We need the fixed ring of a cycloidal wheel reducer, 2,000 a year. It holds the ring pins and both wheel bearings. Measure from its rear face.

- It slides into a 90 H7 aluminium bore, against a floor with a pocket, 73 mm across and 7.5 mm deep, for the rear bearing. A second ring bears on its front face at 40 mm.
- Twenty-one hardened pins, 5 × 24 mm, stand on a 66 mm circle, first at 0°, and must be free to turn.
- Two taper bearing cups, 72 mm outside and 12 wide, have their backs at 8.6 and 33.0 mm, facing each other. Both stand partly out of the ring; the front one centres the second ring.
- Twelve M4 screws pass through on an 82 mm circle, first at 23°, and a 4 mm dowel at 98°.
- The discs inside reach 32.5 mm from the axis, between the pins.

The front cup carries 3.6 kN, the pins together 67 N m. It runs in grease.

Pins and bearings must share one centre, so one piece carries both. It is turned from heat-treated 42CrMo4, and rim and cup seats are ground in one holding, located on the pin grooves.

The grooves start as whole holes, reamed to 5.03 mm. The 65.2 mm bore then opens them, 0.4 mm inside the pins' centres. That leaves a mouth of 4.93 mm, so a 5 mm pin can't fall inward. The two cups close the grooves' ends, 24.4 mm apart for 24 mm pins.

The cup seats are 71.98 mm, a 0.02 mm press. They hold 8.6 mm of the rear cup and 7 mm of the front one, whose other 5 mm are left for the next ring.

Outside, 89.96 mm slips into the housing. The screws get 4.5 mm holes and the dowel 4.1 mm. Eleven 6 mm holes between them save weight and leave walls of about 1.5 mm.

CAD program (CadQuery, mm):

```python
"""Pin ring. It carries the pins and both main bearings, so that the mesh is centred within one piece."""

import math
import cadquery as cq

EDGE = 0.5  # lead-in chamfers
PILOT_PLAY = 0.04  # comes off each spigot's diameter
PRESS = 0.02
CLEAR = {3: 3.4, 4: 4.5, 5: 5.5, 6: 6.6}
RING_D = 90  # the reducer's rings, and the barrel's bore
FLOOR_AT = 1.5
RING_PCD = 82
RING_SCREWS = 12
RING_SCREW_TURN = 23
DOWEL_HOLE_D = 4.1
RING_DOWEL_TURN = 98
RING_JOINT_AT, PIN_RING_BORE, LIGHTENING_D, LIGHTENING_PCD = 41.5, 65.2, 6, 81
MAIN_OD = 72
MAIN_AT = 34.5
LOBES = 20
RING_PINS = LOBES + 1
RING_PIN_PCD = 66
RING_PIN_D = 5
RING_PIN_PLAY = 0.03
DISC_T, DISC_PLAY, HUB_PROUD = 10, 0.1, 0.5  # the discs run between the two hubs, which stand proud of the main bearings
NEEDLE_W = 13
GEAR_GAP = DISC_T + NEEDLE_W + 4 * DISC_PLAY
OUTPUT_AT = MAIN_AT - HUB_PROUD
CARRIER_FACE_AT = OUTPUT_AT - GEAR_GAP
REAR_MAIN_AT = CARRIER_FACE_AT - HUB_PROUD


def polar(radius, angle):
    return radius * math.cos(math.radians(angle)), radius * math.sin(math.radians(angle))


def circle_of(pcd, turns):
    return [polar(pcd / 2, turn) for turn in turns]


def evenly(count, first=0):
    return [first + 360 * k / count for k in range(count)]


RING_SPOTS = circle_of(RING_PCD, evenly(RING_SCREWS, RING_SCREW_TURN))
RING_DOWEL_SPOT = polar(RING_PCD / 2, RING_DOWEL_TURN)
RING_PIN_SPOTS = circle_of(RING_PIN_PCD, evenly(RING_PINS))
LIGHTENING_SPOTS = circle_of(LIGHTENING_PCD, evenly(RING_SCREWS, RING_DOWEL_TURN)[1:])


def half_section(outer, inner):
    """The half section of a round piece, from contours of (diameter, z) that all run the same way."""
    return cq.Workplane("XZ").polyline([(d / 2, z) for d, z in outer + inner[::-1]]).close()


def outside(d, low, high, first=EDGE, last=EDGE):
    """An outer diameter from low to high, with a chamfer at either end."""
    return [*([(d - 2 * first, low)] if first else []), (d, low + first), (d, high - last), *([(d - 2 * last, high)] if last else [])]


def inside(d, low, high, first=EDGE, last=EDGE):
    """A bore from low to high, with a chamfer at either end."""
    return [*([(d + 2 * first, low)] if first else []), (d, low + first), (d, high - last), *([(d + 2 * last, high)] if last else [])]


def pegs(spots, d, low, high):
    """Round cutters from low to high, one at each spot."""
    return cq.Workplane("XY", origin=(0, 0, low)).pushPoints(spots).circle(d / 2).extrude(high - low)


PIN_RING_W, CUP_SEAT_D, CUP_SEATS = RING_JOINT_AT - FLOOR_AT, MAIN_OD - PRESS, (REAR_MAIN_AT - FLOOR_AT, MAIN_AT - FLOOR_AT)
PIN_RING_OUTSIDE = outside(RING_D - PILOT_PLAY, 0, PIN_RING_W)
PIN_RING_INSIDE = inside(CUP_SEAT_D, 0, CUP_SEATS[0], last=0) + inside(PIN_RING_BORE, *CUP_SEATS, 0, 0) + inside(CUP_SEAT_D, CUP_SEATS[1], PIN_RING_W, first=0)

ring = half_section(PIN_RING_OUTSIDE, PIN_RING_INSIDE).revolve(360, (0, 0, 0), (0, 1, 0))
# reamed in heat-treated steel, where a groove grinder would finish them hard
ring = ring.cut(pegs(RING_PIN_SPOTS, RING_PIN_D + RING_PIN_PLAY, *CUP_SEATS))  # over half round, and closed at the ends by the bearings' cups
for spots, d in ((RING_SPOTS, CLEAR[4]), ([RING_DOWEL_SPOT], DOWEL_HOLE_D), (LIGHTENING_SPOTS, LIGHTENING_D)):
    ring = ring.cut(pegs(spots, d, 0, PIN_RING_W))

result = ring
```
